- One sheet of the iron stack in a two-pole, 24 V brush motor that turns at about 2,600 rpm.
- Datum: shaft axis.
- Shaft: 8.6 mm where the stack is pressed on. Stack length: 36 mm.
- Magnets: inner face at radius 22.1 mm, each covering 135°, with about 0.61 mWb a pole.
- Winding: 12 coils of 32 turns, 0.56 mm wire, with 0.3 mm liners, wound in from outside. The commutator has 12 bars.
- Two 2 mm pins hold the stack together, and two pegs of the end insulators enter it. All four sit on a radius of 7.2 mm, 90° apart.
- Needed: 1,080,000 a year.

At over a million a year this is a progressive-die part. I use 1 mm DC01, so 36 sheets make the stack. The field in the iron goes through only 43 cycles a second, which a sheet this thick can stand.

The outside radius is 21.5 mm, for an air gap of 0.6 mm. Twelve slots match the twelve bars. The teeth are parallel and 2.8 mm wide, so the flux density stays even along them. About 4.5 teeth face a magnet: 0.61 mWb / (4.5 × 2.8 × 36 mm²) is 1.3 T on average.

Each slot has about 48 mm². Its 64 wires hold 15.8 mm² of copper, a third of that, which leaves room for liners and winding. The 2 mm mouth lets the wire in.

The bore is 8.5 mm, for a 0.1 mm press. The four 2 mm holes lie behind teeth, where the iron is deepest.

The model, in build123d:

```python
"""Lamination."""

from math import cos, pi, tan
from build123d import *

STACK_BORE = 8.5
LAMINATION_T = 1
STACK_PIN_D, STACK_PINS_AT = 2, 7.2
ARMATURE_R, SLOTS, TOOTH_W, SLOT_ROOT_R, SLOT_TOP_R, SLOT_MOUTH = 21.5, 12, 2.8, 9.5, 19.4, 2


def outline(corners, plane=Plane.XY):
    """A face through corners (u, v), or (u, v, radius) where the corner is rounded."""
    with BuildSketch(plane) as sketch:
        with BuildLine():
            Polyline([corner[:2] for corner in corners], close=True)
        make_face()
        for u, v, radius in (corner for corner in corners if len(corner) == 3):
            fillet(sketch.vertices().sort_by_distance((u, v, 0))[0], radius)
    return sketch.sketch


def slot_corners(inset=0):
    """One winding slot along +x, between parallel-sided teeth; without inset it has its mouth."""
    half = lambda r: r * tan(pi / SLOTS) - (TOOTH_W / 2 + inset) / cos(pi / SLOTS)
    root, top = SLOT_ROOT_R + inset, SLOT_TOP_R - inset
    side = [(root, half(root), 0.8 - inset), (top, half(top), 1 - inset)]
    if not inset:
        side += [(top + 0.5, SLOT_MOUTH / 2), (ARMATURE_R + 1, SLOT_MOUTH / 2)]
    return [(u, -v, *r) for u, v, *r in side] + side[::-1]


def star(radius):
    slot = outline(slot_corners())
    with BuildSketch() as sketch:
        Circle(radius)
        with PolarLocations(0, SLOTS, 180 / SLOTS):
            add(slot, mode=Mode.SUBTRACT)
    return sketch.sketch


with BuildPart() as lamination:
    extrude(star(ARMATURE_R), LAMINATION_T)
    Hole(STACK_BORE / 2)
    with PolarLocations(STACK_PINS_AT, 4):  # two for the stack's pins, two for the insulators' pegs
        Hole(STACK_PIN_D / 2)

result = lamination.part
```
